Outside the core of a generator's stator, the coils of three phases cross each other in two layers, with up to 415 V between them. They need insulation between the layers at both ends of the core: 1,000 pieces a year.

Radii are from the shaft axis, distances outward from the core's end face. The inner layer ends at radius 221 mm and the outer one starts at 222 mm. The coils slant from 12 to 112 mm; beyond that, each one loops over from one layer to the other. In every slot a paper tongue, 0.4 mm thick, already lies on the inner layer and reaches out to 24 mm. Overlap these tongues by at least 10 mm, so that no gap is left at the slots.

The coils are laid in one after another. Afterwards the whole winding is soaked in resin. It may reach 180 °C in service.

The gap is a cylinder only 1 mm deep, and it is closed at its outer end, since every coil loops through from layer to layer. A finished sleeve could not be slipped in. The insulation is therefore aramid tape, laid round by the winder as the coils go in. It stands 180 °C, bends to the curve and takes up the resin that fixes it.

It forms a band 96 mm wide against the outer layer, at radius 221.6 to 222 mm. Its thickness of 0.4 mm follows from the gap: with a tongue of 0.4 mm beside it, 0.2 mm is left for resin. A band of 0.7 mm would not go in over the tongues.

The band starts 13 mm from the core and overlaps the tongues by 11 mm. It ends at 109 mm, 3 mm short of the loops. Between these two edges it covers nearly the whole slanted length, where the phases cross.

The part in build123d (millimetres):

```python
"""Phase insulation. z runs outward along the shaft axis; z = 0 is the band's edge next to the core, 13 mm from the core's end face."""

from build123d import *

SEPARATOR_R = 221
LAYER_GAP = 1
PHASE_PAPER_T = 0.4
PHASE_PAPER_L = 96


def annulus(outer_r, inner_r, z=0):
    with BuildSketch(Plane.XY.offset(z)) as s:
        Circle(outer_r)
        Circle(inner_r, mode=Mode.SUBTRACT)
    return s.sketch


bore = 2 * (SEPARATOR_R + LAYER_GAP - PHASE_PAPER_T)
d = 2 * (SEPARATOR_R + LAYER_GAP)
t = PHASE_PAPER_L

with BuildPart() as p:
    extrude(annulus(d / 2, bore / 2), t)

result = p.part
```
